Upper body of a turbomolecular vacuum pump, hung from a chamber; 1,500 a year. Depths run from the inlet face.
- Inlet: ISO-K 100 (130 mm outside, 12 mm thick, 102 mm recess), for claws or a snap-ring collar.
- It is lowered over rings 107.9 mm across at depths 10.8 to 69.7 mm, 115.4 mm below.
- A wave spring, 103.8/107.8 mm, pushes up at depth 7 mm with up to 1,850 N.
- Base: seam at 115 mm, 116.9 mm spigot, 117 x 2 mm O-ring, four M6 screws on a 132 mm circle, starting 37.5° anticlockwise of the vent from above.
- Vent at 95 mm: M8 screw, 15.4 mm shoulder, 8 x 2 mm O-ring.
- Label: 25 mm high, 0.4 mm thick, not proud.
- Body within 160 mm; 20 W to still air or a fan.
- High vacuum inside, 80 °C bake.
- Rotor crash: 1,850 N m; pieces stay inside.

The housing joins a standard flange to a sealed seam and must contain a crash. I turn it from thick 6061-T6 tube, which can stay bare in vacuum and conducts heat well. At 145 mm across, the foot has 14 mm of wall for the M6 threads.

A 108 mm bore centres the upper rings with 0.05 mm to spare all round. Lower down it opens to 117 mm over an 8 mm ramp, which leads the rings in. A lip 3 mm wide takes the spring. The seam's O-ring lies in a 1.52 mm step, so it is squeezed by 24% while metal meets metal.

Six grooves, 3 mm wide and 6 mm deep, add 0.03 m² for a fan. A 0.5 mm recess takes the label.

The neck behind the flange is only 3.5 mm thick. Crash shear there is 1,850,000/(2π x 55.75² x 3.5) = 27 N/mm². Whether it stops flying pieces must be tested.

The model, in build123d:

```python
"""Housing."""

from build123d import *

HEIGHT, BODY_D = 184, 145
EDGE, LEAD = 0.3, 0.8  # broken edges; lead-in of seats
FIN_GAP, FIN_PITCH, FIN_ROOT_D = 3, 5.6, 133
BAND_D = BODY_D - 1  # label recess
PITCH = {3: 0.5, 4: 0.7, 5: 0.8, 6: 1, 8: 1.25, 12: 1.5, 18: 1}
TAP_DRILL = {3: 2.5, 4: 3.3, 5: 4.2, 6: 5, 8: 6.8, 12: 10.5, 18: 17}
VENT_AT = 0
MARK_AT = -11.5
BOLT_AT = 37.5
BOLTS = 4
BOLT_PCD = 132
BOLT_M = 6
MARK_D, MARK_DEPTH = 4, 0.3  # witness mark across the seam
SEAM_Z = 69
SPIGOT_D = 117
STACK_D = 108
FLANGE_D, FLANGE_T, INLET_D, CLAW_D, CLAW_DEPTH = 130, 12, 102, 125, 2  # ISO-K 100
RING_GROOVE_AT, RING_GROOVE_R, RING_GROOVE_DEPTH = 5, 1.5, 1  # for the snap ring of a bolted collar
NECK_D, NECK_END, CONE_D, SHOULDER = 115, 17.5, 124, 40
HOUSING_FINS, FIRST_FIN, LABEL_BAND = 6, 44, (82, 107.5)
HOUSING_L = HEIGHT - SEAM_Z
VENT_DEPTH, VENT_SEAT, VENT_SPOT, VENT_M = 95, 71, 17, 8
SKIRT_L, RAMP_L, LIP, BOLT_TAP = 46, 8, 7, 12  # the ramp leads the spacers into the bore
HOUSING_SEAL = (SPIGOT_D, 2)
VENT_SEAL = (8, 2)
SQUEEZED = 0.76
DOWN = (Align.CENTER, Align.CENTER, Align.MAX)
FLIP = Rot(180, 0, 0)


def step(seal):
    """Diameter and depth of the step that holds a face seal."""
    return seal[0] + 2.6 * seal[1], SQUEEZED * seal[1]


def side(angle, radius, z):
    """A place on the body's side, with z pointing outward and y upward."""
    return Rot(0, 0, angle) * Location(Plane.YZ) * Pos(0, z, radius)


def circle(pcd, count, start=0):
    return [tuple(Vector(pcd / 2, 0).rotate(Axis.Z, start + 360 * i / count))[:2] for i in range(count)]


def half_section(*corners):
    """The face that is revolved about z. A corner is (diameter, z) or (diameter, z, chamfer)."""
    points, outline = [Vector(c[0] / 2, 0, c[1]) for c in corners], []
    for i, (corner, p) in enumerate(zip(corners, points)):
        neighbours = points[i - 1], points[(i + 1) % len(points)]
        outline += [p + (q - p).normalized() * corner[2] for q in neighbours] if corner[2:] else [p]
    return Face(Wire.make_polygon(outline))


def groove(root_d, low, high):
    """Corners of a groove in the body's outside, going up."""
    return [(BODY_D, low, EDGE), (root_d, low), (root_d, high), (BODY_D, high, EDGE)]


def fins(low, count):
    return [c for i in range(count) for c in groove(FIN_ROOT_D, low + i * FIN_PITCH, low + i * FIN_PITCH + FIN_GAP)]


def bore(d, depth, above=0.0):
    """A flat-bottomed hole down from the current places."""
    with Locations((0, 0, above)):
        Cylinder(d / 2, depth + above, align=DOWN, mode=Mode.SUBTRACT)


def drill_depth(m, depth):
    return depth + 3 * PITCH[m]


def tapped(m, depth):
    bore(m, depth)
    bore(TAP_DRILL[m], drill_depth(m, depth))


foot, last_fin = -HOUSING_L, -FIRST_FIN - (HOUSING_FINS - 1) * FIN_PITCH - FIN_GAP
ramp, (seal_d, seal_h) = foot + SKIRT_L, step(HOUSING_SEAL)
with BuildPart() as housing:
    revolve(half_section(
        (BODY_D, foot, EDGE), *groove(BAND_D, -LABEL_BAND[1], -LABEL_BAND[0]), *fins(last_fin, HOUSING_FINS),
        (BODY_D, -SHOULDER, EDGE), (CONE_D, -SHOULDER), (NECK_D, -NECK_END), (NECK_D, CLAW_DEPTH - FLANGE_T),
        (CLAW_D, CLAW_DEPTH - FLANGE_T), (CLAW_D, -FLANGE_T), (FLANGE_D, -FLANGE_T, EDGE), (FLANGE_D, 0, EDGE),
        (INLET_D, 0, LEAD), (INLET_D, -LIP), (STACK_D, -LIP), (STACK_D, ramp + RAMP_L), (SPIGOT_D, ramp),
        (SPIGOT_D, foot + seal_h, EDGE), (seal_d, foot + seal_h), (seal_d, foot)), Axis.Z)
    with Locations((0, 0, -RING_GROOVE_AT)):
        Torus(FLANGE_D / 2 + RING_GROOVE_R - RING_GROOVE_DEPTH, RING_GROOVE_R, mode=Mode.SUBTRACT)
    with Locations(*[Pos(*p, foot) * FLIP for p in circle(BOLT_PCD, BOLTS, BOLT_AT)]):
        tapped(BOLT_M, BOLT_TAP)
    with Locations(side(VENT_AT, VENT_SEAT, -VENT_DEPTH)):
        bore(VENT_SPOT, 0, above=3)
        bore(*step(VENT_SEAL))
        bore(VENT_M, VENT_SEAT - STACK_D / 2)
    with Locations(side(MARK_AT, BODY_D / 2, foot)):
        bore(MARK_D, MARK_DEPTH, above=1)

result = housing.part
```
